- First reduction in the gearbox of a toy turret's powered joint.
- Runs free on a fixed 2 mm steel pin. Datum: this pin, z 0 at the lower thrust face. The upper thrust face is at z 7.95.
- Driven by a one-start worm, module 0.5, pitch diameter 5, at 12,000 rpm. The worm's axis is square to the pin, 11.5 away, at z 1.45. Reduction 36:1.
- Drives a gear of 50 teeth, module 0.5, profile shift -0.3, on a parallel axis 15.5 away, at z 4.75 to 7.45. Reduction 50:12.
- Walls leave a radius of 10 round the pin.
- Load: 0.051 N m when the joint's clutch slips.
- Greased, closed case. 100,000 a year, two per turret.

Both ratios fix the tooth counts: 36 for the worm and 12 for the next gear. Moulding wheel and pinion as one piece keeps them in line and saves a joint between them.

The pinion is the weak place. At clutch slip it sees 0.051/0.003 = 17 N on 2.7 mm of engaged face. With a form factor of about 0.28, the root stress is 17/(2.7 × 0.5 × 0.28) = 45 MPa. That is too near the limit of plain nylon, so the gear is PA6 with 30% glass. A profile shift of +0.3 thickens the pinion's teeth and matches the mate's -0.3.

Sharp corners at the pinion's roots would about double the stress, to some 90 MPa, and this nylon breaks at about 100 MPa when moist. So the roots have a radius of 0.15 mm, which brings the peak down to about 70 MPa and stays clear of the mate's tips. The wheel's roots have the same radius. It ends 8.525 mm from the pin's axis, and the worm's crests come no nearer than 8.55.

The wheel's teeth are straight, so the gear leaves the mould without turning. The worm's thread crosses them at 5.7 degrees, so this face is kept to 2.5 mm. The wheel is 18.9 mm across, inside the 10 mm radius.

The bore is 2.2 mm for free running. The gear is 7.55 mm long, which leaves 0.4 mm of end float in all.

The part in build123d (millimetres):

```python
"""Worm wheel with its pinion. z 0 is the underside of the gearcase here, 7.65 below the brief's datum."""

import math
from build123d import *

CASE_WALL = 1.6  # the gearcase's floor
MOTOR_FLATS = 15
FINE, COARSE, PRESSURE_ANGLE, SHIFT = 0.5, 0.8, 20, 0.3
BACKLASH, ROOT_FILLET = 0.2, 0.3  # modules
WORM_D = 5
WORM_WHEEL_TEETH, FIRST_PINION, SECOND_TEETH, SECOND_PINION, OUTPUT_TEETH = 36, 12, 50, 10, 42
PIN_BORE = 2.2


def polar(radius, angle, centre=(0, 0)):
    return centre[0] + radius * math.cos(math.radians(angle)), centre[1] + radius * math.sin(math.radians(angle))


SECOND_WAY, FIRST_WAY = -16, 59
SECOND_AT = polar(COARSE * (SECOND_PINION + OUTPUT_TEETH) / 2, SECOND_WAY)
FIRST_AT = polar(FINE * (FIRST_PINION + SECOND_TEETH) / 2, FIRST_WAY, SECOND_AT)
BOX_MOTOR = (39.6, FIRST_AT[1] - (FINE * WORM_WHEEL_TEETH + WORM_D) / 2, CASE_WALL + MOTOR_FLATS / 2)
BOX_RIM = 22


def peg(at, d, z0, z1):
    """A short round without draft."""
    return Solid.make_cylinder(d / 2, abs(z1 - z0), Plane((at[0], at[1], min(z0, z1))))


def gear_outline(module, teeth, shift=0.0, addendum=0.9):
    """Involute teeth with rounded roots; the first points along +x."""
    alpha = math.radians(PRESSURE_ANGLE)
    pitch = module * teeth / 2
    base, tip, root = pitch * math.cos(alpha), pitch + module * (addendum + shift), pitch - module * (1.25 - shift)
    involute = lambda r: math.tan(math.acos(base / r)) - math.acos(base / r)
    half = lambda r: math.degrees(module * (math.pi / 2 + 2 * shift * math.tan(alpha) - BACKLASH / 2) / 2 / pitch + involute(pitch) - involute(max(r, base)))
    rounding = ROOT_FILLET * module  # ends 0.05 module short of the mate's tips
    foot, spread = root + rounding, math.degrees(rounding / root)
    start, sag = max(base, foot), 1 - math.sqrt(0.5)
    edges = []
    for k in range(teeth):
        turn = 360 * k / teeth
        for side in (-1, 1):
            edges.append(Edge.make_three_point_arc(*[polar(r, turn + side * half(r)) for r in (start, (start + tip) / 2, tip)]))
            if start > foot:
                edges.append(Edge.make_line(polar(foot, turn + side * half(foot)), polar(start, turn + side * half(foot))))
            if rounding:
                edges.append(Edge.make_three_point_arc(*[polar(root + up * rounding, turn + side * (half(foot) + out * spread)) for up, out in ((1, 0), (sag, sag), (0, 1))]))
        edges.append(Edge.make_line(polar(tip, turn - half(tip)), polar(tip, turn + half(tip))))
        edges.append(Edge.make_line(polar(root, turn + half(foot) + spread), polar(root, turn + 360 / teeth - half(foot) - spread)))
    return Face(Wire.combine(edges)[0])


def teeth_between(module, teeth, shift, z0, z1):
    return Solid.extrude(gear_outline(module, teeth, shift), (0, 0, z1 - z0)).moved(Pos(0, 0, z0))


z = BOX_MOTOR[2]
with BuildPart() as gear:
    add(teeth_between(FINE, WORM_WHEEL_TEETH, 0, z - 1.25, z + 1.25))
    add(teeth_between(FINE, FIRST_PINION, SHIFT, z + 1.25, 15.4))
    add(peg((0, 0), PIN_BORE, 0, BOX_RIM), mode=Mode.SUBTRACT)

result = gear.part
```
